Pupils open this cover with a thumb to change three AA cells in a toy car. Datum is the middle of the battery tray's underside. The tray is 48.4 mm in x by 68.6 mm in y, its rim is at z 11, and the box may be 18.5 mm high. Cells lie along y at x 0 and ±14.9, with tops up to z 15.9. The tray's +y end wall starts at y 32 and rises to full height. It has 6.5 mm windows at x ±7.45, each with a catch that hangs down to z 17.15 and ends at y 32.85; cell springs bow this wall out by up to 0.25 mm. At the −y end two lugs, 5 mm wide, stand at x ±13, z 13 to 14.4. Laps 1 mm high guide the sides at x ±22.7, y ±17. A boss at x 0, y −27.8, with its top at z 15.5, has a 1.6 mm pilot for a screw. The cover closes by sliding 3 mm toward +y and must bear a 50 N hand. 20,000 a year.

It must snap shut, open to a thumb and bear a hand. ABS at 1.4 mm is springy enough for the snap. Under a hand the roof doesn't carry 50 N alone: three ribs 0.9 mm high end 0.3 mm above the largest cells, so the load soon passes into them.

Two tongues, 6 mm wide and 1.1 mm thick, reach 2.2 mm into the end wall. Their barbs are 0.45 mm high and stand 0.45 mm behind the catches, so they still click home when the springs have bowed the wall. A thumb on the shallow grip bows the roof down and frees them.

Windows at the other end take the lugs and hold that end down. Rebates for the laps are longer by the 3 mm slide, with 0.15 mm play at the sides. A counterbored hole at y −27.8 accepts a screw where a school wants the cells locked in.

The part in CadQuery (millimetres):

```python
"""Battery lid."""

import math
import cadquery as cq

DRAFT = 1  # degrees, on the rebates for the laps
RIB_DRAFT = 0.6  # degrees, on the walls
RIB_SLOPE = math.tan(math.radians(RIB_DRAFT))
UP = (True, True, False)
SIDES = (1, -1)  # signs, for places on both sides of zero
M2_CLEAR = 2.2
SNAP_PLAY = 0.2  # behind a catch, so that it clicks home
BOX_W, BOX_L, BOX_H = 48.4, 68.6, 18.5
BOX_WALL, BOX_EDGE_R, BOX_END_R, SEAM_Z = 1.4, 2.5, 1, 11
LAP_X, LAP_Y, LAP_L, LAP_W, LAP_H, LAP_PLAY = 22.7, 17, 6, 0.8, 1, 0.15  # the side seams lap and guide the lid
CELL_PITCH = 14.9
ROOM_Y1 = 32
LID_EDGE, LID_SLIDE = ROOM_Y1, 3
LID_SCREW_Y, LID_SINK_D, LID_BOSS_Z = -27.8, 4, 15.6
GRIP_Y, GRIP_STEP, GRIP_LENGTHS = 22.2, 1.3, (6.4, 5, 3.6, 2.2)
TONGUE_W, TONGUE_T, TONGUE_L, TONGUE_BARB, CATCH_T = 6, 1.1, 2.2, 0.45, 0.65  # two, between the cells
WALL_BOW = 0.25  # more room behind the lid's catches, since the cell springs bow the tray's end wall outward
LID_RIB_Y, LID_RIB_L, LID_RIB_H = -7, 22, 0.9  # they end well short of the grip
LUG_X, LUG_W, LUG_Z, LUG_T = 13, 5, 13, 1.4


def row(count, pitch):
    """Evenly spaced places about zero."""
    return [(k - (count - 1) / 2) * pitch for k in range(count)]


def box_half():
    """The box's outside above the seam."""
    return (
        cq.Workplane("XY", origin=(0, 0, SEAM_Z))
        .rect(BOX_W, BOX_L)
        .extrude(BOX_H - SEAM_Z, taper=RIB_DRAFT)
        .faces(">Z")
        .edges("|Y")
        .fillet(BOX_EDGE_R)
        .edges()
        .filter(lambda e: abs(e.Center().y) > BOX_L / 2 - 1 and abs(e.Center().z - SEAM_Z) > 0.1)
        .fillet(BOX_END_R)
    )


def lid_room():
    room = (
        cq.Workplane("XY", origin=(0, BOX_WALL, SEAM_Z))
        .rect(BOX_W - 2 * BOX_WALL, BOX_L)
        .extrude(BOX_H - SEAM_Z - BOX_WALL, taper=RIB_DRAFT)
        .faces(">Z")
        .edges("|Y")
        .fillet(BOX_EDGE_R - BOX_WALL)
    )
    rebates = (  # rebates for the tray's laps, longer by the lid's slide
        cq.Workplane("XY", origin=(0, 0, SEAM_Z))
        .pushPoints([(0, s * LAP_Y + LID_SLIDE / 2) for s in SIDES])
        .rect(2 * (LAP_X + LAP_PLAY) + LAP_W, LAP_L + LID_SLIDE + 1)
        .extrude(LAP_H + LAP_PLAY, taper=DRAFT)
    )
    return room.union(rebates)


def lid_windows():
    return (
        cq.Workplane("XY", origin=(0, -BOX_L / 2 + 0.3, LUG_Z - 0.2))
        .pushPoints([(s * LUG_X, 0) for s in SIDES])
        .box(LUG_W + 0.5, 2 * BOX_WALL, LUG_T + 0.4, centered=UP)
    )


under, barb, tip = BOX_H - BOX_WALL, LID_EDGE + 0.2 + CATCH_T + WALL_BOW + SNAP_PLAY, LID_EDGE + TONGUE_L
beyond_edge = (
    cq.Workplane("YZ")
    .polyline([
        (LID_EDGE + BOX_WALL * RIB_SLOPE, SEAM_Z - BOX_WALL),
        (BOX_L, SEAM_Z - BOX_WALL),
        (BOX_L, SEAM_Z + BOX_H),
        (LID_EDGE - BOX_H * RIB_SLOPE, SEAM_Z + BOX_H),
    ])
    .close()
    .extrude(BOX_W, both=True)
)
lid = box_half().cut(beyond_edge).cut(lid_room())

# tongues with their barbs; a thumb on the grip bows the lid and frees them
tongue = (
    cq.Workplane("YZ")
    .polyline([
        (LID_EDGE - 4, under),
        (LID_EDGE - 2, under - TONGUE_T),
        (tip, under - TONGUE_T),
        (tip, under - 0.1),
        (barb + 0.15, under + TONGUE_BARB),
        (barb, under + TONGUE_BARB),
        (barb, under),
    ])
    .close()
    .extrude(TONGUE_W / 2, both=True)
)
for x in row(2, CELL_PITCH):
    lid = lid.union(tongue.translate((x, 0, 0)))

ribs = (  # ribs over the cells
    cq.Workplane("XY", origin=(0, LID_RIB_Y, under - LID_RIB_H))
    .pushPoints([(x, 0) for x in row(3, CELL_PITCH)])
    .box(1.1, LID_RIB_L, LID_RIB_H, centered=UP)
)
boss = cq.Workplane(
    obj=cq.Solid.makeCone(
        LID_SINK_D / 2 + 0.9,
        LID_SINK_D / 2 + 1.1,
        under - LID_BOSS_Z,
        pnt=cq.Vector(0, LID_SCREW_Y, LID_BOSS_Z),
        dir=cq.Vector(0, 0, 1),
    )
)
lid = (
    lid.union(ribs)
    .union(boss)
    .faces(">Z")
    .workplane(origin=(0, LID_SCREW_Y, BOX_H))
    .cboreHole(M2_CLEAR, LID_SINK_D, 1.7)
)

for k, length in enumerate(GRIP_LENGTHS):  # thumb grip
    groove = cq.Workplane("XY", origin=(0, GRIP_Y - k * GRIP_STEP, BOX_H)).slot2D(length, 0.6).extrude(-0.2)
    lid = lid.cut(groove)

result = lid.cut(lid_windows())
```
